- The middle of a walking robot's ankle: it joins shank and foot so that the foot can pitch by 50 and 20 degrees and roll by 20 each way.
- Datum: the point where the two axes cross at right angles, in one plane.
- Shank ears, left and right, and foot lugs, front and rear: each carries a bush whose flange faces the cross, 12.5 mm from the centre.
- Four hardened pins run in the bushes. Each has a seat 7.02 across and 8 long, and a shoulder where its 7.96 journal begins.
- The pins must hold without play, yet be drawn out and put back when bushes are changed.
- Foot plate: 21 below the centre.
- Load: 1.4 kN on two opposite pins, from three times the body's weight on one foot and the pull of the ankle's rods.
- 2,000 a year.

Each pin carries 0.7 kN in the middle of its bush, about 2.9 mm outside the block. On an 8 mm seat that makes some 77 MPa at the bore's mouth: 12.5 from the force and 64 from its lever. Aluminium would bear that once, but not a hard pin pressed in and drawn out again and again. So the block is 42CrMo4, milled from square bar.

It measures 24.8 mm across each pair of faces, which leaves 0.1 to each bush flange. Two 7 mm bores are reamed right through, so opposite pins share one line, and the 0.02 press holds them. The pins end 4.4 from the centre and miss the crossing bore by 0.9.

A height of 14 leaves 3.5 mm of steel above and below the bores. The four corners are cut off at 45 degrees, which saves about 8 g.

CAD program (CadQuery, mm):

```python
"""Ankle cross."""

import cadquery as cq

FORK_GAP = 13.5
ANKLE_BEARING = (8, 10, 15, 1, 5.5)  # flanged plain bush: bore, outside, flange, its thickness, length
CROSS_HALF, CROSS_H = FORK_GAP - ANKLE_BEARING[3] - 0.1, 14
PIN_SEAT_D = 7

a, b = CROSS_HALF, 6.5

result = (
    cq.Workplane("XY")
    .polyline([(a, b), (b, a), (-b, a), (-a, b), (-a, -b), (-b, -a), (b, -a), (a, -b)])
    .close()
    .extrude(CROSS_H / 2, both=True)
    .faces(">X")
    .workplane(origin=(0, 0, 0))
    .cskHole(PIN_SEAT_D, PIN_SEAT_D + 0.6, 90)
    .faces(">Y")
    .workplane(origin=(0, 0, 0))
    .cskHole(PIN_SEAT_D, PIN_SEAT_D + 0.6, 90)
)
```
